Two wedges lock an excavator's bucket to its coupler, and this part ties them together and takes the push of the one cylinder that moves both. Above the bed on which they slide, the wedges are 80 mm high and 130 mm wide, with inner faces 188 mm apart and 1 mm of play to the coupler's cheek outside each, and the cylinder's 35 mm rod lies midway between them, 45 mm up, with an M20 thread in its end. Along the travel, the rod's end stands 135 mm ahead of the cylinder's body when locked and draws back 130 mm, the bucket's pin begins 68 mm ahead of the rod's end, the push reaches 75 kN, grit collects on the bed, and 100 are needed a year.

The rod pushes in the middle and the wedges resist at both ends, so this is a short beam, welded in between them. The bucket's pin bears across each wedge's width, so half the push is resisted at the wedge's middle, 159 mm from the rod. The side play lets the wedges turn as the plate bends, so its ends are not fixed. At 75 kN it bends with 37.5 kN x 159 mm, or 6.0 kN m. A plate 40 mm thick and 75 mm high, less its 22 mm hole, has 14,100 mm³, which gives about 420 MPa. S355 of this thickness yields at 345 MPa, so in that steel the plate is too weak by about a fifth and would stay bent. It is therefore made of S690QL, which at the same 40 mm leaves a factor of 1.6 against yielding. This steel has to be preheated for welding. At the welds, 65 mm from the wedge's middle, the moment is down to 2.4 kN m, so ordinary low-hydrogen filler is strong enough.

The thickness also has to fit the travel. Locked, 40 mm plus a 12.5 mm bolt head stays short of the bucket's pin. Drawn back, the plate stops 5 mm from the cylinder's body.

Its lower edge is 5 mm above the bed, so only the wedges rub and grit can pass under. Its top is level with theirs. One M20 bolt through the hole pulls it against the rod's end: the push goes through the faces, and the bolt works only when the lock opens. It is cut from plate and drilled.

CAD program (FreeCAD, mm):

```python
"""Wedge bridge, of S690QL plate, drawn lying flat: x is the height above the bed, y runs across from the rod's axis, and z along the travel from mid-thickness."""

import FreeCAD as App
import Part
from FreeCAD import Vector

CLEAR = {3: 3.2, 6: 6.6, 8: 9, 10: 11, 12: 13.5, 16: 18, 20: 22, 24: 26, 36: 39, 48: 50}
LUG_T = 50
BOOM_HALF = 275
WEDGE_H = 80
WEDGE_W = 130
WEDGE_PLAY = 1
WEDGE_BRIDGE_X = (425, 465)
LOCK_H = 90

COUPLER_HALF = BOOM_HALF - LUG_T

half = COUPLER_HALF - WEDGE_PLAY - WEDGE_W
t = WEDGE_BRIDGE_X[1] - WEDGE_BRIDGE_X[0]

plate = Part.makeBox(WEDGE_H - 5, 2 * half, t, Vector(5, -half, -t / 2))
hole = Part.makeCylinder(CLEAR[20] / 2, t + 2, Vector(LOCK_H / 2, 0, -t / 2 - 1))

result = plate.cut(hole)
Part.show(result)
```
